- Supports the sloping flank of a thin ABS cover and fixes it to the steel floor plate below.
- Datum: plate top, on the axis of a 6 mm hole that lies 275 mm from the robot's centre line. The plate is 5 mm thick.
- The cover's underside is 44 mm above the datum and falls outward at 45 degrees.
- For service the cover slides out forwards with its supports on. On the way they pass a suspension arm that reaches 253 mm from the centre line.
- The outside of the cover must stay unmarked.
- It bears only part of the cover's weight, under 1 kg in all.
- Indoors. One for each flank, so 240 a year.

The top has to lie flat on a 45 degree slope, and a mitre saw makes that face in one cut. The stock is 20 mm ABS rod, which bonds to the ABS cover with solvent and leaves no mark outside. The slanted face gives 444 mm² to glue, against 314 for a square end.

On its axis the post is 44 mm high; the high side reaches 54 mm and the low side 34. At 20 mm thick its inner edge is 265 mm from the centre line, so it passes the arm with 12 mm to spare.

A 3.3 mm hole, 18 mm deep, takes a tapping screw from below. Even the low side is longer than that, so the drill stays inside the material. The post is round and its hole central, so one piece, turned about, fits either flank.

CAD program (CadQuery, mm):

```python
"""Wing post. Its top is mitred to the nose's slope, which falls toward +y."""

import math
import cadquery as cq

HALF_W = 323
NOSE_T = 2.4
NOSE_FOOT_IN = 3
WING_POST = (-200, 275)
WING_POST_H = HALF_W - NOSE_FOOT_IN - NOSE_T * (math.sqrt(2) - 1) - WING_POST[1]
NOSE_POST_D, NOSE_PILOT, NOSE_PILOT_DEPTH = 20, 3.3, 18

post = cq.Workplane("XY").circle(NOSE_POST_D / 2).extrude(WING_POST_H + NOSE_POST_D)

mitre = (
    cq.Workplane(cq.Plane(origin=(0, 0, WING_POST_H), xDir=(1, 0, 0), normal=(0, 1, 1)))
    .rect(3 * NOSE_POST_D, 3 * NOSE_POST_D)
    .extrude(2 * NOSE_POST_D)
)

pilot = (
    cq.Workplane("XZ")
    .moveTo(0, 0)
    .lineTo(NOSE_PILOT / 2, 0)
    .lineTo(NOSE_PILOT / 2, NOSE_PILOT_DEPTH)
    .lineTo(0, NOSE_PILOT_DEPTH + 1)  # the drill's point
    .close()
    .revolve(360, (0, 0, 0), (0, 1, 0))
)

result = post.cut(mitre).cut(pilot)
```
